We need the outer shell of a toy dinosaur's right thigh. Origin on the hip axis in the leg's mid-plane; millimetres, x rearward, z up, y outward.

The inner shell meets it at y = 0, with 2.3 x 8 self-tapping screws from the inside at the knee (2.5, −32) and at (1, 14.1). The inner shell's hip tube runs out to y = 11.6, where it is 16.5 across; it has a gap for wires, 84° wide, facing the rear. The shin's tongue is 23.6 wide over its two 2 mm walls, each with a 7.8 bore at the knee. A rod hangs on a peg at (16, 6) behind the tube, from y = −5.6 to −8.6, and mustn't slip outward. A blue disc 32.6 across sits at (8, 0), seated at y = 13.4, with a central screw, a 4.6 hub 4 long, and a 2.4 peg 7 ahead of it.

A toe pushed sideways with 30 N puts 2.7 N m on the knee. 100,000 a year.

The knee takes the hard knock. Its 2.7 N m becomes a pair of forces on the tongue's two walls, 21.6 mm apart: about 125 N each. So this shell has a 7.5 mm stub that turns in the outer wall's bore, backed by a round lug 20 mm across. The lug is cored behind, to keep the plastic even. From the stub a 4.6 mm boss runs on to the seam for the screw.

At the hip, a collar 1.2 mm thick fits round the end of the inner shell's tube, so that both shells share the load. It has the same gap at the rear for the wires.

A thin fin reaches past the seam to within 0.3 mm of the rod and keeps it on its peg once the thigh is closed. The disc gets a flat recess with a socket for its hub and a hole for its peg. The whole is moulded ABS with 2 mm walls, 1.4 mm under the disc, and a lip that locates it in the inner shell.

The part in CadQuery (millimetres):

```python
"""Right thigh outer. The hip axis stands at x = -9.5, z = 117.5 here, not at the origin. The shell is drawn toward -y, and mirrored at the end so that y points outward."""

import math
import cadquery as cq

WALL = 2.0
RIB, FIN = 1.2, 0.9  # a rib at its tip; a deep one behind a face that shows is a fin, so that it leaves no sink
DRAFT = math.tan(math.radians(1))  # ribs, bosses and the knee's stub
PIN_DRAFT = math.tan(math.radians(0.6))  # cored holes, and the inner shell's hip tube, whose end sizes the collar
FIN_DRAFT = math.tan(math.radians(0.5))
SKIN_DRAFT = math.tan(math.radians(1.5))
LIP_FACES, LIP_HEIGHT = (1, 1.9), 0.9  # at each seam a lip of one half lies in a rebate of the other; its faces lie so far under the skin
PILOT_D, CLEAR_D, BOSS_D, WELL_D = 1.9, 2.6, 4.6, 7.2
BOSS_TIP, PILOT_DEPTH = 1.2, 16  # the boss's tip enters the well and locates the halves
DISC_KEY, DISC_KEY_D = 7, 2.4  # a peg clocks each blue disc
HIP = (-9.5, 117.5)
KNEE = (-7, 85.5)
HIP_DISC = (-1.5, 117.5)
ROD_Y = 5.6
ROD_KEEPER = (3.5, 11, 115.5)
JOURNAL_D = 17
JOURNAL_TIP = 11.6
JOURNAL_OPENING = 42
THIGH_OUTLINE = [(-27, 64, 0), (16.5, 64, 0), (17, 92, 30), (28.5, 140, 21), (-24.5, 140, 24)]
THIGH_HALF, THIGH_EDGE, THIGH_FULLNESS, THIGH_END = 14, 6.5, 3.2, 83.5
THIGH_LIP_GAPS = [(-40, 40, 50, THIGH_END + 2)]
THIGH_SCREW = (-8.5, 131.6)
LUG_RADIUS, LUG_FACE, KNEE_D = 10, 17.5, 7.6
HIP_DISC_RADIUS, HIP_DISC_SEAT, HIP_DISC_BOSS = 16.3, 13.4, 4


def polar(r, degrees, centre=(0, 0)):
    return centre[0] + r * math.cos(math.radians(degrees)), centre[1] + r * math.sin(math.radians(degrees))


def rectangle(x0, x1, z0, z1):
    return [(x0, z0), (x1, z0), (x1, z1), (x0, z1)]


def outline(corners, inset=0.0, y=0.0):
    """A closed wire through anticlockwise corners (x, z, radius), set in by inset."""
    points, bends = [cq.Vector(c[0], y, c[1]) for c in corners], []
    for k, corner in enumerate(corners):
        a, b = (points[k] - points[k - 1]).normalized(), (points[(k + 1) % len(points)] - points[k]).normalized()
        turn = math.atan2(a.x * b.z - a.z * b.x, a.dot(b))
        inward = cq.Vector(-a.z - b.z, 0, a.x + b.x).normalized()
        tip = points[k] + inward * (inset / math.cos(turn / 2))
        r = max(corner[2] - math.copysign(1, turn) * inset, 0.3) if len(corner) > 2 and corner[2] else 0
        run = r * abs(math.tan(turn / 2))
        middle = tip + inward * math.copysign(r / math.cos(turn / 2) - r, turn)
        bends.append((tip - a * run, middle, tip + b * run, r))
    edges = []
    for k, (start, middle, end, r) in enumerate(bends):
        edges.append(cq.Edge.makeLine(bends[k - 1][2], start))
        if r:
            edges.append(cq.Edge.makeThreePointArc(start, middle, end))
    return cq.Wire.assembleEdges(edges)


def rib(corners, tip, root, draft=DRAFT):
    """An outline that has its size at the tip and grows by the draft toward the root."""
    wires = [outline(corners, 0, tip), outline(corners, -abs(root - tip) * draft, root)]
    return cq.Workplane(obj=cq.Solid.makeLoft(wires, True))


def turned(centre, profile):
    """A profile (radius, y) revolved about the y axis through centre. A list in it is an arc: its middle and its end."""
    sketch = cq.Workplane("XY").moveTo(*profile[0])
    for step in profile[1:]:
        sketch = sketch.threePointArc(*step) if isinstance(step, list) else sketch.lineTo(*step)
    solid = sketch.close().revolve(360, (0, 0, 0), (0, 1, 0))
    return solid.rotate((0, 0, 0), (0, 1, 0), 37).translate((centre[0], 0, centre[1]))


def pin(centre, d, y0, y1):
    return turned(centre, [(0, y0), (d / 2, y0), (d / 2, y1), (0, y1)])


def post(centre, d, tip, root, draft=DRAFT):
    """A round post or hole of diameter d at its tip, drafted toward its root."""
    return turned(centre, [(0, tip), (d / 2, tip), (d / 2 + abs(root - tip) * draft, root), (0, root)])


def pilot(centre, mouth, floor, d=PILOT_D):
    """A cored hole of diameter d at its mouth, narrowing toward its floor."""
    outside = mouth + math.copysign(1, mouth - floor)
    return turned(centre, [(0, outside), (d / 2 + PIN_DRAFT, outside), (d / 2 - abs(mouth - floor) * PIN_DRAFT, floor), (0, floor)])


def dome(r, rim, top):
    """The profile of a spherical cap, from its rim to the axis."""
    rise = top - rim
    ball = (r * r + rise * rise) / (2 * abs(rise))
    return [(r, rim), [(r / 2, top - math.copysign(ball - math.sqrt(ball * ball - r * r / 4), rise)), (0, top)]]


def quadrant(a, b, n, count):
    """Even steps along a quarter of a superellipse, as fractions from (1, 0) to (0, 1). n: 2 is round, 5 nearly square."""
    fine = [(math.cos(t) ** (2 / n), math.sin(t) ** (2 / n)) for t in (k * math.pi / 1200 for k in range(600))] + [(0, 1)]
    run = [0]
    for p, q in zip(fine, fine[1:]):
        run.append(run[-1] + math.hypot((q[0] - p[0]) * a, (q[1] - p[1]) * b))
    steps = []
    for k in range(count):
        s = run[-1] * k / count
        i = sum(length <= s for length in run) - 1
        steps.append(tuple(p + (q - p) * (s - run[i]) / (run[i + 1] - run[i]) for p, q in zip(fine[i], fine[i + 1])))
    return steps + [(0, 1)]


def past(inset):
    """Each layer of a shell runs a little further past the parting than the one outside it."""
    return 0.1 + 0.1 * inset


def cushion(corners, half, reach, n, inset=0.0):
    """A flat-sided half body whose edge rounds off over reach."""
    wires = [
        outline(corners, inset + (reach - inset / 2) * (1 - out) + SKIN_DRAFT * up * half, past(inset) - up * (half - inset + past(inset)))
        for out, up in quadrant(reach, half, n, 16)
    ]
    return cq.Workplane(obj=cq.Solid.makeLoft(wires))


def wedge(z, way, x0=-100, x1=100, far=60):
    """All above (way 1) or below (-1) a level that is drafted away from the parting."""
    points = [(2, z + way * 2 * DRAFT), (-far, z - way * far * DRAFT), (-far, z + way * far), (2, z + way * far)]
    return cq.Workplane("YZ", origin=(x0, 0, 0)).polyline(points).close().extrude(x1 - x0)


def beyond():
    """All on the far side of the parting."""
    return cq.Workplane("XY").box(600, 100, 500, centered=False).translate((-300, 0, -100))


def boss(centre, root=-40):
    return post(centre, BOSS_D, 0, root).cut(pilot(centre, 0, -PILOT_DEPTH))


def boss_tip(centre):
    return turned(centre, [(PILOT_D / 2, 0), (BOSS_D / 2, 0), (BOSS_D / 2 - 0.03, BOSS_TIP - 0.3), (BOSS_D / 2 - 0.3, BOSS_TIP), (PILOT_D / 2 + 0.05, BOSS_TIP)])


def lip(corners, gaps):
    """A band round the seam between two depths under the skin. gaps: where the band is left out (x0, x1, z0, z1)."""
    outer, inner = (outline(corners, depth) for depth in LIP_FACES)
    band = cq.Workplane(obj=cq.Solid.extrudeLinear(outer, [inner], cq.Vector(0, LIP_HEIGHT, 0)))
    for x0, x1, z0, z1 in gaps:
        band = band.cut(cq.Workplane("XY").box(x1 - x0, 6, z1 - z0, centered=(False, True, False)).translate((x0, 0, z0)))
    return band


def half_shell(outer, room, screws, corners, gaps):
    """A half that is open toward +y, with bosses and a lip."""
    for at in screws:
        room = room.cut(boss(at))
    half = outer.cut(room).cut(beyond())
    for at in screws:
        half = half.union(boss_tip(at))
    return half.union(lip(corners, gaps))


DISC_FLOOR = HIP_DISC_SEAT - HIP_DISC_BOSS


def thigh_skin(inset):
    return cushion(THIGH_OUTLINE, THIGH_HALF, THIGH_EDGE, THIGH_FULLNESS, inset)


def thigh_outside(face):
    """face: the profile of the knee lug's face, from its rim inward."""
    lug = turned(KNEE, [
        (0, 0.05), (WELL_D / 2 + 1, 0.05), (WELL_D / 2 + 1, -8), (LUG_RADIUS, -8), (LUG_RADIUS - 0.15, -15.2),
        [(LUG_RADIUS - 0.8, -16.8), (LUG_RADIUS - 2.4, -LUG_FACE)], *face,
    ])
    return thigh_skin(0).cut(wedge(THIGH_END, -1)).union(lug)


def knee_core():
    return turned(KNEE, [(0, -10), (LUG_RADIUS - WALL, -10), (LUG_RADIUS - WALL - 0.3, 2.4 - LUG_FACE), (0, 2.4 - LUG_FACE)])


def disc_socket(inset):
    return post(HIP_DISC, BOSS_D + 0.2 + 2 * inset, 1.3 * inset - DISC_FLOOR, -20)


def journal_opening(y0, y1):
    """The gap in the journal's tube and its collar; it widens from y0 toward y1."""
    ends = [polar(2 * JOURNAL_D, way * JOURNAL_OPENING, HIP) for way in (-1, 1)]
    return rib([HIP, *ends], y0, y1)


def thigh_outer():
    face = [(4.8, -LUG_FACE), (4.3, 0.9 - LUG_FACE), *dome(3.7, 0.9 - LUG_FACE, 0.4 - LUG_FACE)]
    journal = post(KNEE, KNEE_D - 0.1, -9, -20).cut(pilot(KNEE, 0, -21, PILOT_D + 0.1))
    r, top = JOURNAL_D / 2 - (JOURNAL_TIP + THIGH_HALF) * PIN_DRAFT + 0.1, WALL - THIGH_HALF + 3
    collar = turned(HIP, [(r, -15), (r + RIB + 0.1, -15), (r + RIB, top), (r + 0.5, top), (r + 0.03, top - 0.5)]).cut(journal_opening(-16, 0))
    x0, x1, z = ROD_KEEPER
    room = thigh_skin(WALL).union(knee_core()).cut(disc_socket(RIB)).cut(journal).cut(collar)
    keeper = rib(rectangle(x0, x1, z - FIN / 2, z + FIN / 2), ROD_Y - 0.3, WALL - THIGH_HALF - 0.3, FIN_DRAFT)
    return (
        half_shell(thigh_outside(face), room, [KNEE, THIGH_SCREW], THIGH_OUTLINE, THIGH_LIP_GAPS)
        .union(keeper)
        .cut(post(HIP_DISC, 2 * HIP_DISC_RADIUS + 0.4, -HIP_DISC_SEAT, -16))
        .cut(disc_socket(0))
        .cut(pin(HIP_DISC, CLEAR_D, -5, -12))
        .cut(pin(polar(DISC_KEY, 180, HIP_DISC), DISC_KEY_D + 0.2, -11, -15))
    )


half = thigh_outer()

result = half.mirror("XZ")
```
